- Job: carries the motor and gears of a floor robot's left drive wheel, and lets the wheel drop 28°.
- Datum: motor axis at the motor's face; x rearward, y up, z outward.
- Motor: 24.4 mm can behind the face, 6.4 pilot, M2.5 threads at y ±8.5.
- Gear shafts at x 0, 15, 34.5 and 57.3. The middle two are fixed 2 mm pins. Largest tip radii 12.4, 16.0 and 18.6. Gears begin at z 5.5 on the first pin and z 2.6 on the second, and end at z 13.2.
- Axle journal: 9.92 mm at x 57.3.
- Pivot: 29.3 mm bore in an ABS wall, z −0.3 to −2.5. A separate lid carries the outer pivot.
- Stops: a roof at y 22.2; an edge 3.1 behind and 21 below the pivot.
- Spring: 10.5 N rearward, hooked at x −7.3, y 29.1, z 1.3, through a slot in the roof.
- Switch plunger at x −7.2, y 20.2, z 10.8, pressed 1 mm at full drop.
- Loads: 17 N at the tyre, z 26; 0.8 N m peak.
- 150,000 a year.

The arm is gearbox, motor mount and pivot in one, so I make it an open tray 13.5 mm deep with 2 mm walls. Its outline runs from radius 15.5 round the motor to 22.2 round the axle, where it meets the roof stop.

I injection mould it in PA6, which is tough and slides well in the ABS bore. Every feature runs along z, so the mould needs no slides.

A 29 mm sleeve reaches 4 mm back round the can. It serves as the inner pivot, while a 6.5 mm bore for the pilot centres the motor. The spring pulls on a 2.5 mm thick lug. Where the lug leaves the case it is about 12 mm wide: 6 × 10.5 × 14.5 / (2.5 × 12²) gives under 3 MPa.

A lobe at the front presses the switch only near full drop. The first pin sits 4.7 mm deep. The second has only 1.8 mm, because its gear reaches down to z 2.6, so the lid must steady its other end. Three screw bosses take that lid.

CAD program (CadQuery, mm):

```python
"""Left wheel arm."""

import cadquery as cq
from math import acos, atan2, cos, degrees, hypot, radians, sin

WALL = 2.0
DRAFT = 0.6
LEAD_IN = 0.4  # chamfer of bores and shaft ends
CORNER_R = WALL / 2  # inside corners between walls
SMALL_PILOT = 1.8
SMALL_BOSS = 5.0
PINION, FIRST_WHEEL = (12, 0.5, 0.3), (48, 0.5, -0.3)
FIRST_PINION, SECOND_WHEEL = (13, 0.6, 0.3), (52, 0.6, -0.3)
SECOND_PINION, AXLE_WHEEL = (12, 0.8, 0.3), (45, 0.8, -0.3)
WHEEL_MESHES = [(PINION, FIRST_WHEEL), (FIRST_PINION, SECOND_WHEEL), (SECOND_PINION, AXLE_WHEEL)]


def shafts(meshes):
    """Distance of each shaft of a straight gear train from the motor's."""
    return [sum((a[0] + b[0]) * a[1] / 2 for a, b in meshes[:k]) for k in range(len(meshes) + 1)]


WHEEL_SHAFTS = shafts(WHEEL_MESHES)
CASE_H = 13.5
CASE_MOTOR_R = 15.5
LOW_PLANE = 5.5
AXLE_PLANE = 2.6
PIN_D = 2.0
PIN_Z = 0.6
MOTOR_D = 24.4
MOTOR_PILOT_D = 6.4
MOTOR_SCREWS = [(0, 8.5), (0, -8.5)]
ARM_L = WHEEL_SHAFTS[-1]
ARM_DROP = 28.0
AXLE_D = 10.0
ARM_END_R = 22.2
SLEEVE_D = 29.0
ARM_SCREWS = [(-12, 0), (ARM_L + 19.2, 13.5), (ARM_L + 19.2, -13.5)]
LUG_R = 30.0
LUG_LEAN = ARM_DROP / 2
LUG_T = 2.5
LUG_AHEAD, LUG_UP = LUG_R * sin(radians(LUG_LEAN)), LUG_R * cos(radians(LUG_LEAN))
CAM_R, CAM_ANGLE, CAM_TIP_R = 20.0, 41.0, 2.5  # a lobe on the arm presses the wheel-drop switch in the last 6 degrees of its fall


def polar(r, angle, centre=(0, 0)):
    return (centre[0] + r * cos(radians(angle)), centre[1] + r * sin(radians(angle)))


def discs(points, d):
    return cq.Workplane("XY").pushPoints(points).circle(d / 2)


def belt(a, b):
    """What a taut belt encloses that runs round two circles (x, y, r)."""
    along = degrees(atan2(b[1] - a[1], b[0] - a[0]))
    spread = degrees(acos((a[2] - b[2]) / hypot(b[0] - a[0], b[1] - a[1])))
    start = polar(a[2], along - spread, a)
    return (
        cq.Workplane("XY")
        .moveTo(*start)
        .lineTo(*polar(b[2], along - spread, b))
        .threePointArc(polar(b[2], along, b), polar(b[2], along + spread, b))
        .lineTo(*polar(a[2], along + spread, a))
        .threePointArc(polar(-a[2], along, a), start)
        .close()
    )


def drafted(sketch, z0, z1, draft=DRAFT, r=0.0):
    feature = sketch.extrude(abs(z1 - z0), taper=draft)
    if r:
        feature = feature.faces(">Z").edges().fillet(r)
    if z1 < z0:
        feature = feature.mirror("XY")
    return feature.translate((0, 0, z0))


def bosses(points, d, z0, z1):
    return drafted(discs(points, d), z0, z1)


def bores(points, d, z0, z1, draft=0.0):
    return drafted(discs(points, d), z0, z1, draft)


def lead_in(points, d, z, way, size=LEAD_IN):
    """Chamfers the mouths of bores that run up (way 1) or down (way -1) from the height z."""
    return bores(points, d + 2 * size, z, z + way * (size + 0.1), 45)


CENTRE = [(0, 0)]


def gear_tray(body, circles, screws, pins):
    """An open gear case with the motor's face under it. pins: place and height of each pin's boss."""
    body = (
        body.union(drafted(belt(*circles), 0, CASE_H))
        .cut(drafted(belt(*[(x, y, r - WALL) for x, y, r in circles]), CASE_H, WALL, r=CORNER_R))
        .union(bosses(screws, SMALL_BOSS + 0.4, 0, CASE_H))
        .cut(bores(screws, SMALL_PILOT + 0.1, CASE_H, 3, DRAFT))
        .cut(bores(CENTRE, MOTOR_PILOT_D + 0.1, 0, WALL))
        .cut(lead_in(CENTRE, MOTOR_PILOT_D + 0.1, 0, 1))
        .cut(bores(MOTOR_SCREWS, 2.7, 0, WALL))
    )
    for x, height in pins:
        body = (
            body.union(bosses([(x, 0)], 5.6, 1, height))
            .cut(bores([(x, 0)], PIN_D - 0.03, PIN_Z, height))
            .cut(lead_in([(x, 0)], PIN_D - 0.03, height, -1, 0.3))
        )
    return body


ARM_CIRCLES = [(0, 0, CASE_MOTOR_R), (ARM_L, 0, ARM_END_R)]

eye = (-LUG_AHEAD, LUG_UP)
lug = drafted(belt((0, 0, 8), (*eye, 4)), 0, LUG_T, 0)
cam = drafted(
    belt(
        (*polar(-CASE_MOTOR_R + 1, -CAM_ANGLE), CAM_TIP_R + 0.5),
        (*polar(-CAM_R, -CAM_ANGLE), CAM_TIP_R + 0.1),
    ),
    0,
    CASE_H,
)
arm = gear_tray(
    lug.union(cam),
    ARM_CIRCLES,
    ARM_SCREWS,
    [(WHEEL_SHAFTS[1], LOW_PLANE - 0.2), (WHEEL_SHAFTS[2], AXLE_PLANE - 0.2)],
)
arm = (
    arm.cut(bores([eye], 3, 0, LUG_T))
    .cut(bores([(ARM_L, 0)], AXLE_D + 0.05, 0, WALL))
    .cut(lead_in([(ARM_L, 0)], AXLE_D + 0.05, WALL, -1, 0.3))
)

# the sleeve round the motor is the inner trunnion
sleeve = bosses(CENTRE, SLEEVE_D, 0, -4).cut(bores(CENTRE, MOTOR_D + 0.3, 0, -4, -DRAFT))

result = arm.union(sleeve)
```
